We need the large gear between a robot's waist motor and its reducer. Take the reducer's input flange as z = 0. The flange is 96 mm across, has six M6 threads on an 80 mm circle, and carries a 63.96 mm pilot that stands 22 mm high. The motor's pinion has module 2, 24 teeth and a 20° pressure angle. Its axis is 108 mm away, and its teeth run from z = 0 to z = 20.

The gear turns in a greased room of 178 mm diameter, whose roof is at z = 21 and opens in its middle into a 78 mm bearing bore, which the pilot enters. It runs at up to 1,100 rpm, in both directions, and sees 50 N m at the motor's peak. Backlash shows up at the torch, so it must run true. We build 400 robots a year, with one gear in each.

The centre distance fixes the tooth count: 2 x 108 / 2 - 24 = 84, a ratio of 3.5. The tips then reach 172 mm, 3 mm clear of the room's wall.

The wheel is a plain disc 18 mm thick, turned, drilled and hobbed. At 50 N m the teeth carry 50 / 0.084 = 600 N. Over 18 mm of face that is roughly 40 MPa of bending, so wear matters more than strength. I choose 16MnCr5, case-hardened 0.5 mm deep.

Hardening distorts the blank, so the 64 mm bore is ground last. It centres the wheel on the pilot. The six screw heads are sunk 6 mm. Standing proud, they would reach z = 24 and hit the roof. Sunk, they leave 3 mm above the wheel and still clamp 12 mm of steel.

CAD program (CadQuery, mm):

```python
"""Waist wheel. The reducer's input flange, z = 0 in the brief, lies at z = 128 here."""

import math
import cadquery as cq

LEAD_IN = 0.5  # chamfer on turned edges and the mouths of seats
CLEAR = {3: 3.4, 4: 4.5, 5: 5.5, 6: 6.6, 8: 9, 10: 11, 16: 18}

START, END = 128, 146
BORE = 64
SCREW_PCD = 80

MODULE = 2
TEETH = 84
BACKLASH = 0.08
PITCH_R = MODULE * TEETH / 2
TIP_D = MODULE * (TEETH + 2)


def polar(radius, angle):
    return radius * math.cos(math.radians(angle)), radius * math.sin(math.radians(angle))


def involute(r):
    base = PITCH_R * math.cos(math.radians(20))
    a = math.acos(min(base / r, 1))
    return math.tan(a) - a


def flank():
    """From root to tip: radius, and degrees from the tooth's middle. The pressure angle is 20 degrees."""
    root = PITCH_R - 1.25 * MODULE
    half = (math.pi * MODULE / 2 - BACKLASH) / 2 / PITCH_R + involute(PITCH_R)
    radii = (root, PITCH_R - 0.7 * MODULE, PITCH_R, PITCH_R + 0.5 * MODULE, TIP_D / 2)
    return [(r, math.degrees(half - involute(r))) for r in radii]


def tooth_gaps():
    """All that the hob takes from the blank; a tooth stands on +x."""
    sides, step = flank(), 360 / TEETH
    root, root_angle = sides[0]
    gaps = cq.Workplane("XY", origin=(0, 0, START)).circle(TIP_D).moveTo(*polar(root, -root_angle))
    for k in range(TEETH):
        rising, falling = ([polar(r, k * step + way * a) for r, a in sides] for way in (-1, 1))
        gaps = (
            gaps.spline(rising[1:], includeCurrent=True)
            .threePointArc(polar(TIP_D / 2 + 0.02, k * step), falling[-1])
            .spline(falling[-2::-1], includeCurrent=True)
        )
        if k < TEETH - 1:
            gaps = gaps.lineTo(*polar(root, (k + 1) * step - root_angle))
    return gaps.close().extrude(END - START, combine=False)


wheel = (
    cq.Workplane("XY", origin=(0, 0, START))
    .circle(TIP_D / 2)
    .circle(BORE / 2)
    .extrude(END - START)
    .edges("%CIRCLE")
    .chamfer(LEAD_IN)
    .faces(">Z")
    .workplane(origin=(0, 0, END))
    .polarArray(SCREW_PCD / 2, 0, 360, 6)
    .cboreHole(CLEAR[6], 11, 6)
    .cut(tooth_gaps())
)

result = wheel
```
